Background: the wiring room at the back of a servo motor needs a lid that a repair shop can take off. Sizes are from the housing's rear face and the motor's axis.
- The housing offers a register bore of 92.07 mm, 7.5 mm deep, and a flat face round it to about 109 mm.
- Two notches in that face, at 45° and 225°, let blades in under the lid's rim. They are 14 mm wide and 1.8 mm deep, and reach in to 49.5 mm from the axis.
- Three M5 threads, 10 mm deep, lie on a 101.6 mm circle at 30°, 150° and 270°.
- Inside, a rubber cap 56 mm across ends 1 mm short of the face and must not be touched.
- The joint must keep out coolant to IP65, at case temperatures up to about 100 °C.
- Lid and screw heads together may add up to 12 mm of length.
- Quantity: 1,500 a year.

The lid is round and its fit is a register, so it is turned from a sawn slice of 6061-T6 bar. It needs no casting tool.

A 91.97 mm spigot, 7 mm long, enters the bore with 0.1 mm play. Its groove is 2.7 mm wide and 1.55 mm deep for a 2 mm O-ring, which is squeezed by 20%. The screws lie outside this ring, so their holes need no seals. The rim reaches 5.5 mm over the housing's notches, where two blades lift the lid against the ring's grip.

The disc is 110 mm across and 5 mm thick. Milled scallops take it down to 3.3 mm at each screw, which sinks the heads by 1.7 mm; lid and heads add 8.3 mm in all. An M5 × 12 screw still engages over 8.7 mm. The inside is dished to 82 mm across and 1.5 mm past the face, so the rubber cap has 2.5 mm of room and the floor is 3.5 mm thick.

CAD program (FreeCAD, mm):

```python
"""Rear cover."""

import math
import FreeCAD as App
import Part
from FreeCAD import Vector

LEAD_IN = 0.5
COVER_PLAY = 0.1
GROOVE_W = 2.7
GROOVE_DEPTH = 1.55
GROOVE_GAP = 2
THREADS = {3: (0.5, 2.5, 3.4), 4: (0.7, 3.3, 4.5), 5: (0.8, 4.2, 5.5), 6: (1.0, 5.0, 6.6)}
REGISTER_D = 92.07
COVER_D, COVER_T, COVER_EDGE_R, COVER_SEAT_T, SCALLOP_W = 110, 5, 1, 3.3, 15
COVER_CIRCLE, COVER_ANGLE = 101.6, 30
COVER_SPIGOT_L, COVER_DISH_D, COVER_DISH_DEPTH = 7, 82, 1.5

ORIGIN = Vector(0, 0, 0)
AXIS_Z = Vector(0, 0, 1)


def polar(r, angle):
    return r * math.cos(math.radians(angle)), r * math.sin(math.radians(angle))


def half_section(points):
    """The half section of a round piece, from corners (r, z), (r, z, "C", chamfer) or (r, z, "R", radius).

    Corners with a chamfer or a radius are square.
    """
    corners = [Vector(p[0], 0, p[1]) for p in points]
    ends = []
    for i, (r, z, *edge) in enumerate(points):
        p = corners[i]
        if edge:
            back = (corners[i - 1] - p).normalize() * edge[1]
            ahead = (corners[(i + 1) % len(corners)] - p).normalize() * edge[1]
            middle = p + (back + ahead) * (1 - math.sqrt(0.5))
            ends.append((p + back, middle, p + ahead))
        else:
            ends.append((p, p, p))
    edges = []
    for i, (r, z, *edge) in enumerate(points):
        start, middle, end = ends[i]
        edges.append(Part.LineSegment(ends[i - 1][2], start).toShape())
        if edge and edge[0] == "C":
            edges.append(Part.LineSegment(start, end).toShape())
        elif edge:
            edges.append(Part.Arc(start, middle, end).toShape())
    return Part.Face(Part.Wire(edges))


def ring_section(bore, d, z0, z1):
    return half_section([(bore / 2, z0), (d / 2, z0), (d / 2, z1), (bore / 2, z1)])


COVER_HOLES = [polar(COVER_CIRCLE / 2, COVER_ANGLE + 120 * k) for k in range(3)]


def gland(spigot_d, z):
    """The section of an O-ring groove in a spigot, from z to the rear."""
    return ring_section(spigot_d - 2 * GROOVE_DEPTH, spigot_d + 1, z, z + GROOVE_W)


COVER_SPIGOT_D = REGISTER_D - COVER_PLAY
COVER_GROOVE_Z = -GROOVE_GAP - GROOVE_W
COVER_OUTSIDE = [(COVER_SPIGOT_D / 2, -COVER_SPIGOT_L, "C", LEAD_IN), (COVER_SPIGOT_D / 2, 0), (COVER_D / 2, 0, "C", LEAD_IN), (COVER_D / 2, COVER_T, "R", COVER_EDGE_R)]
COVER_DISH = [(COVER_DISH_D / 2, -COVER_SPIGOT_L, "C", LEAD_IN), (COVER_DISH_D / 2, COVER_DISH_DEPTH, "R", 2), (0, COVER_DISH_DEPTH)]

cover = half_section(COVER_OUTSIDE + [(0, COVER_T)] + COVER_DISH[::-1]).revolve(ORIGIN, AXIS_Z, 360)
cover = cover.cut(gland(COVER_SPIGOT_D, COVER_GROOVE_Z).revolve(ORIGIN, AXIS_Z, 360))

# A scallop is round about its hole and open at the rim
x0, x1, w = COVER_CIRCLE / 2, COVER_CIRCLE / 2 + SCALLOP_W, SCALLOP_W / 2
a, b = Vector(x0, w, COVER_SEAT_T), Vector(x0, -w, COVER_SEAT_T)
c, d = Vector(x1, -w, COVER_SEAT_T), Vector(x1, w, COVER_SEAT_T)
outline = Part.Wire([
    Part.Arc(a, Vector(x0 - w, 0, COVER_SEAT_T), b).toShape(),
    Part.LineSegment(b, c).toShape(),
    Part.LineSegment(c, d).toShape(),
    Part.LineSegment(d, a).toShape(),
])
scallop = Part.Face(outline).extrude(Vector(0, 0, COVER_T))
for k in range(len(COVER_HOLES)):
    cover = cover.cut(scallop.rotated(ORIGIN, AXIS_Z, COVER_ANGLE + 120 * k))

for x, y in COVER_HOLES:
    cover = cover.cut(Part.makeCylinder(THREADS[5][2] / 2, 2 * COVER_SPIGOT_L, Vector(x, y, -COVER_SPIGOT_L)))

result = cover
Part.show(result)
```
